- **Job:** join one long edge of a mower's sheet hood to the side plate, so that the hood comes off from outside with five M6 screws on each side.
- **Datum:** the lowest screw. The others, as (back, up) in mm: (0, 78), (50, 123), (184, 181), (327, 211).
- **Hood:** 1.52 mm steel. Its underside is rolled to 759.5 mm radius about (410 back, 532 down), then turns down into an upright nose 8.5 mm ahead of the datum. The nose ends 38 mm below it; the rear edge is 352 mm back.
- **Side plate:** 3.04 mm thick with 6.6 mm holes. Leave about 0.6 mm between it and this part.
- **Screws:** M6 × 12 with 1.6 mm washers. No one can reach behind to hold a nut.
- **Load:** half of a 5.5 kg hood at 3 g, about 80 N.
- **Weather:** rain, sun, engine heat.
- **Volume:** 1,200 a year, both hands.

The hood sheet is too thin to hold a thread, and nuts can't be reached. So the flange itself is thick enough to tap: 6.35 mm S235 gives about six turns of M6. An M6 × 12 screw, less washer, side plate and gap, reaches 6.8 mm in and uses the full thread.

The part is laser cut flat. Its outer edge follows the hood's underside, so it also works as a gauge that holds the rolled shape during welding. A folded edge on the hood would have to be bent along a curve; a separate cut plate avoids that.

It is 24 mm deep along the roll, with the holes near the middle, and 19.5 mm wide down the nose. It ends 14 mm below the lowest screw, short of the hood's lower edge. Free inner corners are rounded to 4 and 8 mm. The load of 80 N over five screws is small; the thread sets the thickness. Turned over, it fits the other side.

The part in FreeCAD (millimetres):

```python
"""Hood flange, in side view: x forward, y up. The brief's datum, the lowest screw, lies at (440, 285)."""

from math import cos, radians, sin, tan
import FreeCAD as App
import Part
from FreeCAD import Vector


def polar(r, angle, centre=(0, 0)):
    return centre[0] + r * cos(radians(angle)), centre[1] + r * sin(radians(angle))


T_HOOD = 1.52
T_PLATE = 6.35
NOSE_X = 450
HOOD_CENTRE = (30, -247)
HOOD_R = 761
HOOD_ARC = (5, 32.5)
HOOD_X = 88
HOOD_BOLTS = [polar(748, 90 - a, HOOD_CENTRE) for a in (6.4, 17.6, 28.8)] + [(440, 363), (440, 285)]
FLANGE_DEPTH = 24


def outline(*corners):
    """A face from its corners, (x, y) or (x, y, radius)."""
    turns, edges = [], []
    for before, corner, after in zip(corners[-1:] + corners[:-1], corners, corners[1:] + corners[:1]):
        p, r = Vector(*corner[:2], 0), corner[2] if len(corner) > 2 else 0
        u, v = (Vector(*before[:2], 0) - p).normalize(), (Vector(*after[:2], 0) - p).normalize()
        half = u.getAngle(v) / 2
        turns.append([p + u * (r / tan(half)), p + (u + v).normalize() * (r / sin(half) - r), p + v * (r / tan(half))] if r else [p])
    for turn, following in zip(turns, turns[1:] + turns[:1]):
        if len(turn) == 3:
            edges.append(Part.Arc(*turn).toShape())
        if (turn[-1] - following[0]).Length > 1e-6:
            edges.append(Part.LineSegment(turn[-1], following[0]).toShape())
    return Part.Face(Part.Wire(edges))


def cut_holes(plate, points, d):
    """Holes through the plate."""
    return plate.cut([Part.makeCylinder(d / 2, T_PLATE, Vector(x, y, 0)) for x, y in points])


def hood_line(inset, nose_inset=None):
    """Rear edge, rolled corner and nose corner of the hood's section, so far under its outer face."""
    r, nose, (start, end) = HOOD_R - inset, NOSE_X - (nose_inset or inset), HOOD_ARC
    (x0, z0), (x1, z1) = polar(r, 90 - start, HOOD_CENTRE), polar(r, 90 - end, HOOD_CENTRE)
    return [(HOOD_X, z0 + (x0 - HOOD_X) * tan(radians(start))), (*polar(r / cos(radians(end - start) / 2), 90 - (start + end) / 2, HOOD_CENTRE), r),
            (nose, z1 - (nose - x1) * tan(radians(end)))]


(rear, crown, nose), (low_rear, low_crown, low_nose), foot = hood_line(T_HOOD), hood_line(T_HOOD + FLANGE_DEPTH, 21), HOOD_BOLTS[-1][1] - 14
profile = outline(rear, crown, (*nose, 4), (nose[0], foot), (low_nose[0], foot, 8), (*low_nose, 4), low_crown, (*low_rear, 4))
flange = profile.extrude(Vector(0, 0, T_PLATE))
flange = cut_holes(flange, HOOD_BOLTS, 6)  # M6

result = flange
Part.show(result)
```
